Please design the cover for the front service opening of a robot's round base column. The column is Ø250 outside. Round the opening it has a recess 2 mm deep, so its floor lies at 123 mm radius; the recess is 270 mm high and 152 mm wide, measured straight across. The opening itself is about 116 × 220 mm.

Taking the recess's lower edge as datum, M4 threads stand at 7, 135 and 263 mm height, on both sides, at 34.25° from the middle of the opening. They point to the column's axis.

The cover should lie flush with the column and keep out dust and fingers. It carries no load, and comes off now and then for service in a dry hall. Yearly need: 300.

The recess is 2 mm deep, so 2 mm sheet lies flush. It carries nothing, and plain DC01 steel, laser-cut and rolled, is the cheapest way to a curved cover at 300 a year; a pressing tool would not pay.

The sheet is rolled to 125 mm outside radius over 74° and is 268 mm high. That leaves 1 mm of gap all round for coating and for the casting's tolerance. It overlaps the opening on every side, so its rim rests on the recess's floor.

Six 4.5 mm holes match the threads with 0.5 mm of play. They sit 6 mm in from the edges, outside the opening. The holes point to the axis, so the screw heads bear squarely on the curve. The plate has no folds or stiffeners, because the roll already makes it stiff.

The model, in FreeCAD:

```python
"""Hatch. Its lower edge lies on z = 0, 1 mm above the recess's lower edge; the z axis is the column's axis.
HATCH_Z and HATCH_SCREW_Z are heights above the column's foot, 55 mm below the hatch's lower edge."""

import math
import FreeCAD as App
import Part
from FreeCAD import Vector

CLEAR = {3: 3.4, 4: 4.5, 5: 5.5, 6: 6.6, 8: 9, 10: 11}
SHEET = 2
COLUMN_D = 250
HATCH_ANGLE, HATCH_Z, HATCH_H, HATCH_EDGE = 37, 55, 268, 6

HATCH_SCREW_ANGLE = HATCH_ANGLE - math.degrees(HATCH_EDGE / (COLUMN_D / 2))
HATCH_SCREW_Z = (HATCH_Z + HATCH_EDGE, HATCH_Z + HATCH_H / 2, HATCH_Z + HATCH_H - HATCH_EDGE)
HATCH_WAYS = [Vector(-math.cos(math.radians(HATCH_SCREW_ANGLE)), side * math.sin(math.radians(HATCH_SCREW_ANGLE)), 0) for side in (-1, 1)]

r = COLUMN_D / 2
section = Part.Face(Part.makePolygon([
    Vector(r - SHEET, 0, 0),
    Vector(r, 0, 0),
    Vector(r, 0, HATCH_H),
    Vector(r - SHEET, 0, HATCH_H),
    Vector(r - SHEET, 0, 0),
]))
hatch = section.revolve(Vector(0, 0, 0), Vector(0, 0, 1), 2 * HATCH_ANGLE)
hatch.rotate(Vector(0, 0, 0), Vector(0, 0, 1), 180 - HATCH_ANGLE)

screw_holes = [
    Part.makeCylinder(CLEAR[4] / 2, SHEET + 3, way * (r - SHEET - 1) + Vector(0, 0, z - HATCH_Z), way)
    for way in HATCH_WAYS for z in HATCH_SCREW_Z
]

result = hatch.cut(screw_holes)
Part.show(result)
```
